The camera lift of a sewer crawler has two parallel upper links with a gas spring between them. This part roofs them over against falling dirt.

Datum: the links' front pivot, midway between them; x runs to the rear pivot at 320 mm, y up, z across.
- The links' outer faces are at z = ±40. Their top edges rise from y = 12.9 at x = 8 to a ridge at x = 85, y = 28.6, and fall away on both sides.
- Two cross-pieces carry it: one at x = 45, y = 20.7, rising 11.7° to the rear, and one at x = 267, y = 21.0, falling 2.5°. Each has M4 threads at z = ±26. One M4 screw a side, in a 4.5 mm hole, holds each to the links. The gas spring pushes on the front one with 250 N, up to 15 mm off the line of its screws.
- Knocks and hands, and whatever the front cross-piece's screws don't hold of the 3.8 N m with which the spring turns it.
- Sewage and pressure washing.
- 150 a year, no press tools.

The two cross-pieces slope toward a common ridge, so one sheet with a single bend of about 14° lies flat on both. It is laser-cut from 1.5 mm 316 stainless with its holes, bent once at x = 85 and polished. No press tool is needed.

The sheet is 92 mm wide and overhangs each link by 6 mm, so that dirt drips off outside them. It runs from x = 8 to x = 335, past the rear pivot. Its underside stays just clear of the links' top edges, by 0.4 mm at the ridge but only 0.13 mm at the front edge. The cross-pieces' screws have 0.25 mm of play in the links, so the front cross-piece is pushed up before they are tightened: then the sheet rests on the cross-pieces alone and doesn't rattle on the links.

The four corners are rounded to 3 mm for the hands that clean it. The 4.5 mm holes leave the M4 screws enough play for the bend's tolerance.

The sheet is too thin to keep the front cross-piece from turning. The spring turns it with 250 N × 15 mm = 3.8 N m, and one screw a side, at 2 kN each, friction 0.15 and a radius of 4 mm, grips with only 2 × 2000 × 0.15 × 4 = 2.4 N m; if these two slip, the sheet bows and its front rises by several millimetres. So the designers of the front cross-piece and the links are asked for a second M4 screw on each side at x = 60, y = 5.5, 42 mm ahead of the first: a 4.5 mm hole in each link and a thread in the cross-piece behind it. The spring lies at z = 26.5, close to one link, so that side's two screws take nearly all of its push. Even if they take it all, each has to hold at most 250 / 2 + 3800 / 42 = 215 N by friction, and can hold 2000 × 0.15 = 300 N. The new screws lie 18 mm below the sheet, which needs no change for them.

CAD program (build123d, mm):

```python
"""Arm cover, from the links' front pivot: y is up and z across. BACK and UP are only names for +y and +z here."""

from build123d import *

BACK = (0, 1, 0)
UP = (0, 0, 1)
SIDES = (1, -1)
HANGING = (Align.CENTER, Align.CENTER, Align.MAX)
CLEAR = {1.6: 1.8, 2: 2.4, 2.5: 2.9, 3: 3.4, 4: 4.5, 5: 5.5, 6: 6.6, 8: 9}
ROOF, ROOF_W, ROOF_T, ROOF_BEND_R, ROOF_CORNER = [(8, 13), (85, 29), (335, 18)], 92, 1.5, 2, 3  # underside of the arm cover
SADDLE_SCREW_X = 26
SADDLES_AT = (45, 267)


def at(point, way):
    """A place whose z points along way."""
    return Location(Plane(point, z_dir=way))


def drill(points, way, d, depth):
    """Holes into a face that looks along way."""
    with Locations(*[at(p, way) for p in points]):
        Cylinder(d / 2, depth, align=HANGING, mode=Mode.SUBTRACT)


def roof_plane(s):
    """The arm cover's underside at s along the upper link: x along it, y out of it."""
    (s0, t0), (s1, t1) = ROOF[:2] if s < ROOF[1][0] else ROOF[1:]
    return Plane((s, t0 + (t1 - t0) * (s - s0) / (s1 - s0), 0), x_dir=(s1 - s0, t1 - t0, 0), z_dir=UP)


with BuildPart() as cover:
    with BuildSketch() as section:
        with BuildLine():
            underside = FilletPolyline(*ROOF, radius=ROOF_BEND_R)
            offset(underside, ROOF_T, side=Side.LEFT)
        make_face()
    extrude(amount=ROOF_W / 2, both=True)
    fillet([e for e in cover.edges() if abs(e.length - ROOF_T) < 0.01], ROOF_CORNER)
    for s in SADDLES_AT:
        with Locations(roof_plane(s)):
            drill([(0, ROOF_T, side * SADDLE_SCREW_X) for side in SIDES], BACK, CLEAR[4], ROOF_T)

result = cover.part
```
